The front of a sealed gripper has an assembly window that must be shut against coolant jets and swarf, yet opened for service. Datum: centre of the front face; sizes in mm.

- Window: 80 x 18.5 with round ends.
- Seat: a recess 99 long and 42.6 high, closed at both ends by the end caps, 2.4 below the front face. A gasket takes up 0.4 of that, and nothing but screw heads should stand proud.
- Threads: M4 at 0, ±22 and ±44 along the length, 15.5 above and below the centre line.
- Four mounting screws pass at ±33 along and ±19 up, through 10.5 mm counterbores that must stay free.
- A moving wedge comes within 1.1 of the seat's plane.
- Purge air inside at up to 0.5 bar.
- 800 a year.

The recess leaves exactly 2 mm over the gasket, so the cover is 2 mm sheet and ends flush. It stays flat, which keeps it clear of the wedge. Purge air at 0.5 bar pushes on the window with only 80 x 18.5 x 0.05 = 74 N, so stiffness between the screws matters more than strength: the gasket must be pressed evenly. Ten M4 screws at 22 mm pitch do that.

304 stainless stands the coolant. A flat outline with holes is laser work, followed by deburring and black paint.

The plate is 98.4 x 42 mm, which leaves 0.3 mm at each edge of the recess. Four round notches keep the mounting screws' counterbores open, so the gripper can be unbolted with its cover on.

The model, in build123d:

```python
"""Top cover.

Origin: the middle of its inner face, 2 mm behind the centre of the gripper's front face.
x runs along the length, y up, z outward.
"""

from build123d import *

CLEAR = {3: 3.4, 4: 4.5, 5: 5.5, 6: 6.6}  # ISO 273 medium
GUIDE_W = 99
MOUNT_Y, MOUNT_Z = 33, 19
MOUNTS = [(y, z) for y in (-MOUNT_Y, MOUNT_Y) for z in (-MOUNT_Z, MOUNT_Z)]
MOUNT_CBORE = 10.5
COVER_W, COVER_T, COVER_PLAY, COVER_PITCH, COVER_ROW = 42, 2, 0.3, 22, 15.5
COVER_L = GUIDE_W - 2 * COVER_PLAY
COVER_SCREWS = [(k * COVER_PITCH, z) for k in range(-2, 3) for z in (-COVER_ROW, COVER_ROW)]


def cover_sketch(screw_hole):
    """The top cover's face, notched for the screws of the base mount."""
    with BuildSketch() as face:
        Rectangle(COVER_L, COVER_W)
        with Locations(MOUNTS):
            Circle(MOUNT_CBORE / 2, mode=Mode.SUBTRACT)
        with Locations(COVER_SCREWS):
            Circle(screw_hole / 2, mode=Mode.SUBTRACT)
    return face.sketch


with BuildPart() as cover:
    extrude(cover_sketch(CLEAR[4]), amount=COVER_T)

result = cover.part
```
